A satellite receiver with a built-in compass, 40 mm in diameter, 14 mm high and 35 g, must stand on the vertical axis of a spraying drone, as far above the motor currents as the canopy allows. Foam tape holds it by its flat base. Four M3 posts end at one level at (±28, ±44) mm from that axis, and the canopy's inside is 20 mm above them at the centre. Below lies a flight controller with plugs on all four sides, which must stay visible and within reach. The part that joins posts and receiver must not disturb the compass; 1,000 are needed a year.

The compass rules out steel, and a non-conducting sheet also carries no stray currents beside it. Phenolic laminate meets both points and is routed flat, with no tooling of its own.

Height is the tight dimension. A 2 mm sheet plus the 14 mm receiver takes 16 of the 20 mm, which leaves 4 mm for the foam tape and the gap under the canopy.

In plan it is a 44 mm disc, 2 mm larger than the receiver all round, on two crossed bars that run to the posts. A full rectangle would hide the controller's plugs; the cross covers only the diagonals, so all four sides stay open. The bars are 10 mm wide, which leaves 3.3 mm of material round each 3.4 mm hole. Fillets of 4 mm ease the corners where bars and disc meet.

The part in FreeCAD (millimetres):

```python
"""Compass shelf. Holds the satellite receiver close under the canopy's crown, on the axis where the horizontal fields of the six motor circuits cancel when their currents are equal."""

import math
import FreeCAD as App
import Part
from FreeCAD import Vector

CLEAR = {3: 3.4, 4: 4.5, 5: 5.5, 6: 6.6}
DECK_T = 2
PUCK_D = 40
SHELF_POST = (28, 44)
SHELF_RIM = 5
SHELF_POSTS = [(s * SHELF_POST[0], e * SHELF_POST[1]) for s in (1, -1) for e in (1, -1)]
SHELF_HOLES = {CLEAR[3]: SHELF_POSTS}


def slot(at, r, thick):
    """A bar with round ends, centred on the origin, with one end's centre at the given point."""
    h = math.hypot(*at)
    a, b, c, d = Vector(-h, -r, 0), Vector(h, -r, 0), Vector(h, r, 0), Vector(-h, r, 0)
    wire = Part.Wire([
        Part.LineSegment(a, b).toShape(),
        Part.Arc(b, Vector(h + r, 0, 0), c).toShape(),
        Part.LineSegment(c, d).toShape(),
        Part.Arc(d, Vector(-h - r, 0, 0), a).toShape(),
    ])
    bar = Part.Face(wire).extrude(Vector(0, 0, thick))
    bar.rotate(Vector(0, 0, 0), Vector(0, 0, 1), math.degrees(math.atan2(at[1], at[0])))
    return bar


def compass_shelf_shape(thick):
    disc = Part.makeCylinder(PUCK_D / 2 + 2, thick)
    # the cylinder's seam lies inside an arm
    disc.rotate(Vector(0, 0, 0), Vector(0, 0, 1), math.degrees(math.atan2(SHELF_POST[1], SHELF_POST[0])))
    s = disc.multiFuse([slot(at, SHELF_RIM, thick) for at in SHELF_POSTS[:2]]).removeSplitter()
    corners = [
        e for e in s.Edges
        if e.BoundBox.ZLength > thick / 2
        and math.hypot(e.CenterOfMass.x, e.CenterOfMass.y) < PUCK_D
    ]
    return s.makeFillet(4, corners)


holes = SHELF_HOLES
thick = DECK_T

p = compass_shelf_shape(thick)
for d, places in holes.items():
    for x, y in places:
        p = p.cut(Part.makeCylinder(d / 2, thick + 2, Vector(x, y, -1)))

result = p
Part.show(result)
```
